This arm carries a quadcopter's motor pod, about 0.2 kg, with live battery leads inside it. Measured inward from the motor's axis, the pod grips it in a 30 mm bore and has a rib at 45 mm and a 4.9 mm upright peg at 64 mm, while at the frame two upright 6 mm hexagon posts pass through it at 251 and 286 mm, between saddles that reach 9 mm to each side. A rubber bush, pressed 5 mm into the bore at the frame's end, keeps the leads off the sawn edge. A speed controller 25 mm wide and 7 mm thick must slide into the outer end; the motor lifts with 17.2 N at most and shakes at 82 Hz in a hover, and 2,000 arms a year must be cheap enough to replace after a crash.

The pod's bore fixes the outside at 30 mm, and a 1.5 mm wall leaves a 27 mm bore for the controller. Phenolic tube is cheap and insulates the leads. It needs only sawing and drilling.

The length is 252 mm. The outer end stops 1 mm short of the pod's rib, so the peg alone sets the position. The inner end runs 12 mm past the last post.

The post holes are 7.1 mm, because a 6 mm hexagon is 6.93 mm over its corners. The peg's hole is 5 mm. All three are drilled in one jig, which keeps the motor upright.

At the outer post the moment is 17.2 × 251 = 4,300 N·mm. With the holes taken out, the stress is about 7 MPa.

Stiffness is the weak side. At 7 GPa the loaded arm rings near 48 Hz, which the rotor passes on its way to hover speed.

CAD program (build123d, mm):

```python
"""Front tube. It is drawn outward along x from its frame end at x = 0; STOP_X, TUBE_END and PEG_X are measured from the motor's axis, negative inward."""

from build123d import *

FRONT_REACH = 251
ROOT_PITCH = 35  # between the two posts of an arm
TUBE_D, TUBE_WALL = 30, 1.5
STOP_X, END_PLAY = -45, 1  # the pod's rib, and the room that the sawn end keeps from it, so that the peg alone locates the tube
TUBE_END, TUBE_TAIL = STOP_X - END_PLAY, 12  # in the pod; past the inner post
PILLAR_HOLE = 7.1
PEG_X = -64
PEG_HOLE = 5


def tube_length(reach):
    return TUBE_END + reach + ROOT_PITCH + TUBE_TAIL


def tube_holes(reach):
    """(x, diameter): two for the pillars and one for the pod's peg, all drilled in one jig."""
    return [(TUBE_TAIL, PILLAR_HOLE), (TUBE_TAIL + ROOT_PITCH, PILLAR_HOLE), (tube_length(reach) + PEG_X - TUBE_END, PEG_HOLE)]


reach = FRONT_REACH

with BuildPart() as tube:
    with BuildSketch(Plane.YZ):
        Circle(TUBE_D / 2)
        Circle(TUBE_D / 2 - TUBE_WALL, mode=Mode.SUBTRACT)
    extrude(amount=tube_length(reach))
    for x, d in tube_holes(reach):
        with Locations((x, 0)):
            Hole(d / 2)

result = tube.part
```
